- Front, control desk and top of an extruder's cabinet. x from the left end, y from the front, z from the floor.
- Outside line: up from z 125 at y 0, knee at z 940, brow at y 110, z 1180, then back to y 720; x 0 to 2400.
- Left of x 955 it ends at a low step: z 720 as far as x 860, then rising to z 775 at x 955.
- Desk, measured up from the knee: screen opening 252 × 170 at x 1154/134, with M4 studs ±135/±55 from its middle; service port 92 × 88 at 1471/168; 22 mm buttons at x 1347, at 31, 73, 115 and 172.
- Top, x/y: M6 feeder screws at 1043.6/215.3, 1004.1/401.1, 1356.6/281.8, 1317.1/467.7 and 1170.0/207.4; 28 mm grommet at 1306.1/327.3; 22 mm lamp tower at 2339/659.
- A pad beneath carries the feeder.
- Powder, wiped often.
- 12 a year.

Front, desk and top are wiped often, so I make them from one sheet. Bends replace the two long seams at knee and brow, where powder would lodge.

It is 2 mm 304, laser-cut with all its openings, then bent twice: 25° at the knee and 65° at the brow, with 2 mm inside radius. Both bends lie right of the step, so they are 1445 mm long and not 2400. The sheet weighs about 47 kg and needs two people at the brake. It is welded to the frame and brushed afterwards, which hides the seams at its edges.

A pad carries the feeder, so the sheet holds little more than the controls. The feeder's screws pass through 6.6 mm holes and clamp it against the pad.

Buttons and lamp tower get 22.5 mm holes. The lower left part stays flat, and its upper edge is cut to the line of step and ramp.

The model, in OpenSCAD:

```openscad
// Front panel. Front, desk and top in one sheet.

$fn = 96;

LENGTH = 2400;
DEPTH = 720;
TOP = 1180;
SKIRT = 125;
DECK = 720;      // low step
KNEE = 940;      // foot of the sloping desk
DESK_RUN = 110;  // how far the desk leans back
BULKHEAD_X = 955;
RAMP_RUN = 95;
RAMP_RISE = 55;
SKIN = 2;
SCREEN_AT = [1154, 134];
SCREEN_CUT = [252, 170];
SCREEN_STUDS = [for (x = [-135, 135], y = [-55, 55]) [x, y]];
STOP_AT = [1347, 172];
BUTTONS_AT = [for (k = [0:2]) [1347, 115 - 42 * k]];
DEVICE_HOLE = 22.5;  // IEC 60947-5-1
PORT_AT = [1471, 168];
PORT_CUT = [92, 88];
TOWER_AT = [2339, 659];
AXIS_Y = 250;
SEGMENT = 120;
INLET_X = 810;
FEEDER_X = INLET_X - SEGMENT / 2;  // middle of the first zone
FEEDER_SKEW = 12;
HOOD_W = 236;
BASE_SCREWS = [for (x = [280, 600], y = [-95, 95]) [x, y]];
STOP_BLOCK_AT = [402, -HOOD_W / 2 - 11];
FEEDER_WAY = [560, -40];
GROMMET_HOLE = 28;
CLEAR_M4 = 4.5;
CLEAR_M6 = 6.6;

eps = 0.1;
margin = 50;  // the bent profile runs on past its trimmed ends

// Everything behind the sheet's outer face, with sharp bends.
module envelope() {
    polygon([
        [0, SKIRT - margin], [0, KNEE], [DESK_RUN, TOP],
        [DEPTH + margin, TOP], [DEPTH + margin, SKIRT - margin]
    ]);
}

// The section of the bent sheet, y across and z up; inside radius one thickness.
module folded() {
    intersection() {
        difference() {
            offset(r = 2 * SKIN) offset(delta = -2 * SKIN) envelope();
            offset(r = SKIN) offset(delta = -2 * SKIN) envelope();
        }
        translate([-1, SKIRT]) square([DEPTH + 1, TOP - SKIRT + 1]);
    }
}

// Clears the desk and top over the low step, up to the bulkhead.
module step_cut() {
    translate([0, DEPTH + eps, 0])
        rotate([90, 0, 0])
            linear_extrude(DEPTH + 2 * eps)
                polygon([
                    [-eps, DECK],
                    [BULKHEAD_X - RAMP_RUN, DECK],
                    [BULKHEAD_X, DECK + RAMP_RISE],
                    [BULKHEAD_X, TOP + eps],
                    [-eps, TOP + eps]
                ]);
}

module desk_openings() {
    translate(SCREEN_AT) {
        square(SCREEN_CUT, center = true);
        for (p = SCREEN_STUDS) translate(p) circle(d = CLEAR_M4);
    }
    translate(PORT_AT) square(PORT_CUT, center = true);
    for (p = concat([STOP_AT], BUTTONS_AT)) translate(p) circle(d = DEVICE_HOLE);
}

module top_openings() {
    translate([FEEDER_X, AXIS_Y]) rotate(FEEDER_SKEW) {
        for (p = concat(BASE_SCREWS, [STOP_BLOCK_AT])) translate(p) circle(d = CLEAR_M6);
        translate(FEEDER_WAY) circle(d = GROMMET_HOLE);
    }
    translate(TOWER_AT) circle(d = DEVICE_HOLE);
}

difference() {
    rotate([90, 0, 90]) linear_extrude(LENGTH) folded();

    step_cut();

    translate([0, 0, KNEE])
        rotate([atan2(TOP - KNEE, DESK_RUN), 0, 0])
            translate([0, 0, -SKIN - eps])
                linear_extrude(SKIN + 2 * eps) desk_openings();

    translate([0, 0, TOP - SKIN - eps])
        linear_extrude(SKIN + 2 * eps) top_openings();
}
```
